Two gearmotors hang under a gripper's cap, and this part holds them at the right distance from the gear wheels. Datum: the motors' mounting face (height 0) and the wheels' axis; x runs through both motors.

- Gearmotors at x = ±15: 22 mm diameter, 10 mm pilot, three M2 threads 3.5 deep on a 16 mm circle, one pointing outward. M2 screws are 4 mm long.
- Cap face at height 15.5: M2.5 threads at (±5, ±14.6), 2 mm dowels at (0, ±15) standing 3 mm down.
- Wheels between: 20.5 mm diameter from 4.5 to 8, and 23 mm from 11.5 to 15. A 9 mm hub reaches down to 0.5.
- The housing round it leaves 23 mm bores at the motors and a slot 17.4 × 45.5 mm along y.
- Tooth force 45 N, 84 N at the peak; 0.17 N m on a motor, 0.32 N m at the peak. No mesh can be adjusted later.
- 1,000 a year, up to 55 °C.

Since no mesh can be adjusted, the motor pilots and dowel holes must agree with each other, so they are cut in one set-up. Aluminium 6061 mills easily and leads the motors' heat up into the cap. No coating is needed inside the body.

A 3.5 mm plate carries the motors, and two pillars milled from the same block reach the cap. Their inner faces stand 12.2 mm from the axis, 0.7 mm clear of the larger wheel. The outline follows the housing: 22 mm discs at the motors, and 16 mm across the pillars.

The motor screws are only 4 mm long, so their heads sink into counterbores 2.3 mm deep. That leaves 1.2 mm of plate, and the screws reach 2.8 mm into the motor. A 10.5 mm hole gives the wheel's hub 0.75 mm of air.

Long M2.5 screws pass up through the pillars, so the finished drive unit is fastened from below.

The part in OpenSCAD (millimetres):

```openscad
// Motor plate.

$fn = 96;

CLEAR_2 = 2.4;
CLEAR_2_5 = 2.9;
COUNTERBORE_2 = 4.4;  // a head has more play than its shank
SEAT_DEPTH_2 = 2.3;
// a blind reamed hole is drilled so much smaller and deeper
REAM_STOCK = 0.2;
REAM_ROOM = 0.6;
DOWEL_HOLE = 2.02;
EDGE = 0.3;
GAP = 0.5;  // between what turns and what stands
SIDE = 54;
MODULE = 0.5;
WHEEL_TEETH = 40;
MOTOR_TEETH = 20;
MOTOR_OFFSET = MODULE * (WHEEL_TEETH + MOTOR_TEETH) / 2;
MOTOR_PILOT = 10;
MOTOR_PCD = 16;
OUTPUT_L = 15;
PLATE_T = 3.5;
PLATE_D = 22;
PILLAR_W = 16;
PILLAR_FROM = 12.2;
PILLAR_TO = 17.8;
PILLAR_R = 2;
WAIST_R = 2.9;
PILLAR_SCREWS = four(5, 14.6);
PILLAR_DOWELS = two(0, 15);
MOTORS = two(MOTOR_OFFSET, 0);
FACE_SCREWS = [for (a = [0, 120, 240]) polar(MOTOR_PCD / 2, a)];
MOTOR_SCREWS = [for (p = FACE_SCREWS) each two(MOTOR_OFFSET + p[0], p[1])];
PLATE_HOLE = 10.5;
DOWEL_DEPTH = 3;
PILLAR_H = GAP + OUTPUT_L;
eps = 0.01;

function polar(radius, angle) = [radius * cos(angle), radius * sin(angle)];
function four(x, y) = [[x, y], [-x, y], [-x, -y], [x, -y]];
function two(x, y) = [[x, y], [-x, -y]];

// Places on a face that looks up.
module top(points, z) {
    for (p = points) translate([p[0], p[1], z]) children();
}

// Places on a face that looks down.
module under(points, z) {
    for (p = points) translate([p[0], p[1], z]) rotate([180, 0, 0]) children();
}

// The tools hang down from the face that they open.
module bored(d, depth, lead = 0) {
    translate([0, 0, -depth]) cylinder(d = d, h = depth + eps);
    if (lead > 0)
        translate([0, 0, -lead])
            cylinder(r1 = d / 2, r2 = d / 2 + lead + eps, h = lead + eps);
}

module reamed(d, depth, lead = EDGE) {
    bored(d, depth, lead);
    bored(round((d - REAM_STOCK) * 10) / 10, depth + REAM_ROOM);
}

module counterbored(clear, head, depth, seat) {
    bored(clear, depth);
    bored(head, seat);
}

module plate_outline() {
    // rounds the waists between the pillars and the motor seats
    offset(r = -WAIST_R) offset(delta = WAIST_R) union() {
        offset(r = PILLAR_R)
            square([PILLAR_W - 2 * PILLAR_R, 2 * (PILLAR_TO - PILLAR_R)], center = true);
        for (p = MOTORS) translate(p) circle(d = PLATE_D);
    }
}

module plate() {
    difference() {
        linear_extrude(height = PILLAR_H) plate_outline();
        translate([-SIDE, -PILLAR_FROM, PLATE_T])
            cube([2 * SIDE, 2 * PILLAR_FROM, PILLAR_H]);
        under([[0, 0]], 0) bored(PLATE_HOLE, PLATE_T + eps, EDGE);
        under(MOTORS, 0) bored(MOTOR_PILOT, PLATE_T + eps, EDGE);
        top(MOTOR_SCREWS, PLATE_T)
            counterbored(CLEAR_2, COUNTERBORE_2, PLATE_T + eps, SEAT_DEPTH_2);
        top(PILLAR_SCREWS, PILLAR_H) bored(CLEAR_2_5, PILLAR_H + eps);
        top(PILLAR_DOWELS, PILLAR_H) reamed(DOWEL_HOLE, DOWEL_DEPTH);
    }
}

plate();
```
